Over each end drawer of a desk, something must tie the pedestal's two sides together at the front, hold the top down and stop the drawer. That makes 200 a year.

The sides are 128 apart. Each has a groove 12.2 high and 8 deep, centred 169 above the case's underside, with an 18 mm deep stile across its front end. The drawer front reaches up to 162.5; the desk's top lies at 186. The drawer's catch rises to 173.5 and must strike a face 124 behind the case's front.

The top is 18 thick and is glued on here. Two 4 × 30 screws, with heads 12 wide and 4 high, also pull it down, 42 either side of the centre and 54 behind the front. They should reach 13 into it. Lifting the desk by its top puts 75 N on this piece, and someone leaning on the top 500 N. The front edge shows.

The space between drawer and top sets the section: from 163 to 186, so 23 thick, with 0.5 over the drawer front. The depth runs from the case's front to the catch's stopping face, 124. Over a span of only 128 this is ample: 500 × 128/4 over 124 × 23²/6 is 1.5 MPa.

It is routed from planed mahogany, with the grain from side to side, as in a top whose grain runs along the desk, so the glued faces move together. The tenons are 12 thick, half the rail, flush with its underside to suit the groove, and 7.5 long. They stop 23 behind the front, which clears the 18 mm stile and the cutter's 5 mm radius.

The screws go up from below. Wells 16 wide and 6 deep sink their heads clear of the drawer and leave 17 of wood, so 13 of the screw reaches the top. The 7 mm holes leave room to find the pilots; the glue fixes the position.

The part in CadQuery (millimetres):

```python
"""Top rail. The origin is the middle of its lower rear edge, 163 above the case's underside and 124 behind the case's front, which lies toward -Y."""

import cadquery as cq

HEIGHT = 844
TOP_T = 18
CASE_Z = 640
CASE_X = 445
CASE_H = HEIGHT - TOP_T - CASE_Z
PLY = 18
BAY_X, PARTITION_T, STILE_D = 277, 22, 18
END_X = CASE_X - PLY
LINTEL = 163
WELL_W = END_X - BAY_X - PARTITION_T
PLAY = 0.5
RAIL_D, GROOVE, TENON_T, TENON_R = 124, 8, 12, 5
TENON_L = GROOVE - PLAY
RAIL_SCREWS, FLOAT_D, SINK_D, SINK_DEPTH = [(-42, -70), (42, -70)], 7, 16, 6


def make_rail(length, t):
    """A bare-faced tenon at each end; a front rail reaches forward between the stiles."""
    x = length / 2
    shoulder_y = -(RAIL_D - STILE_D - TENON_R)
    tenons = (
        cq.Workplane("XY")
        .moveTo(0, 0)
        .lineTo(x + TENON_L, 0)
        .lineTo(x + TENON_L, shoulder_y)
        .lineTo(x + TENON_R, shoulder_y)
        .tangentArcPoint((x, shoulder_y - TENON_R), relative=False)
        .lineTo(x, -RAIL_D)
        .lineTo(0, -RAIL_D)
        .mirrorY()
        .extrude(TENON_T)
    )
    body = cq.Workplane("XY").center(0, -RAIL_D / 2).rect(length, RAIL_D).extrude(t)
    return body.union(tenons)


rail_t = CASE_H - LINTEL
wells = cq.Workplane("XY").pushPoints(RAIL_SCREWS).circle(SINK_D / 2).extrude(SINK_DEPTH)
bores = cq.Workplane("XY").pushPoints(RAIL_SCREWS).circle(FLOAT_D / 2).extrude(rail_t)

result = make_rail(WELL_W, rail_t).cut(wells).cut(bores)
```
